Two of these bars, alike but pointing opposite ways, turn a compression spring into one that pulls: each hangs by its eye on a 13.94 mm pin and carries at its far end a 3 mm thick seat for the spring, which is squeezed between the two seats. The pins stand 173.8 mm apart with the breaker open, when the spring must be 126.2 mm long, and 212.5 mm apart when closed, with a pull of 670 N; a clip of 23 mm diameter surrounds one of the pins. Side by side, 0.2 mm apart, both bars slide within the spring's 29 mm bore and through a window of 8.6 × 24.4 mm in each seat, whose rim is 38 mm across; the spring must be held at its open length while it is fitted, and 3,000 bars are needed a year.

A flat bar suits a pair that must slide past each other inside a spring. I cut it by laser from 4 mm S355, which also welds well to the seat.

At 24 mm wide the pair goes through the window with 0.2 mm at each edge, and its corners stay 1.8 mm inside the coils. The far end widens to a head of 36 mm, so the seat rests on two 6 mm shoulders and the weld needn't carry the spring alone.

The shoulders lie 153 mm from the eye: (173.8 + 126.2) / 2 + 3. The head is 8 mm long and ends at 161 mm, which leaves 1.3 mm to the clip where that pin is the opposite one.

The eye is reamed to 14 mm. Beside it 10 × 4 mm remain: 670 / 40 = 17 MPa.

A 4.2 mm hole sits 86.9 mm from the eye, half the open span. There the holes of both bars line up, and a keeper pin through them holds the squeezed spring until it is in place. The bar is zinc-plated with its seat.

The model, in CadQuery:

```python
"""Drawbar. From its eye. A keeper pin through both bars holds the spring at its length while it is fitted, and is then drawn."""

import math
import cadquery as cq

ORIGIN = (0, 0)


def polar(centre, radius, angle):
    return centre[0] + radius * math.cos(math.radians(angle)), centre[1] + radius * math.sin(math.radians(angle))


MAIN = (122, 176)
POLE_ANGLE = 223
DRIVE_ARM = 65
DRIVE_ANGLE = POLE_ANGLE - 60
DRIVE_PIN = polar(MAIN, DRIVE_ARM, DRIVE_ANGLE)
OPENING_ANCHOR = (85, 367)
DRAWBAR_T, DRAWBAR_W, DRAWBAR_L, DRAWBAR_HEAD, DRAWBAR_EYE, KEEPER_HOLE = 4, 24, 153, 8, 14, 4.2
OPENING_COIL_OUTSIDE = 38
OPENING_SPAN = math.dist(DRIVE_PIN, OPENING_ANCHOR)

half, head = DRAWBAR_W / 2, OPENING_COIL_OUTSIDE / 2 - 1

bar = (
    cq.Workplane("XY")
    .moveTo(0, half)
    .lineTo(DRAWBAR_L, half)
    .lineTo(DRAWBAR_L, head)
    .lineTo(DRAWBAR_L + DRAWBAR_HEAD, head)
    .lineTo(DRAWBAR_L + DRAWBAR_HEAD, -head)
    .lineTo(DRAWBAR_L, -head)
    .lineTo(DRAWBAR_L, -half)
    .lineTo(0, -half)
    .threePointArc((-half, 0), (0, half))
    .close()
    .extrude(DRAWBAR_T)
    .edges("|Z and >X")
    .fillet(3)
    .faces(">Z")
    .workplane(origin=(0, 0, DRAWBAR_T))
    .pushPoints([ORIGIN])
    .hole(DRAWBAR_EYE)
    .pushPoints([(OPENING_SPAN / 2, 0)])
    .hole(KEEPER_HOLE)
)

result = bar
```
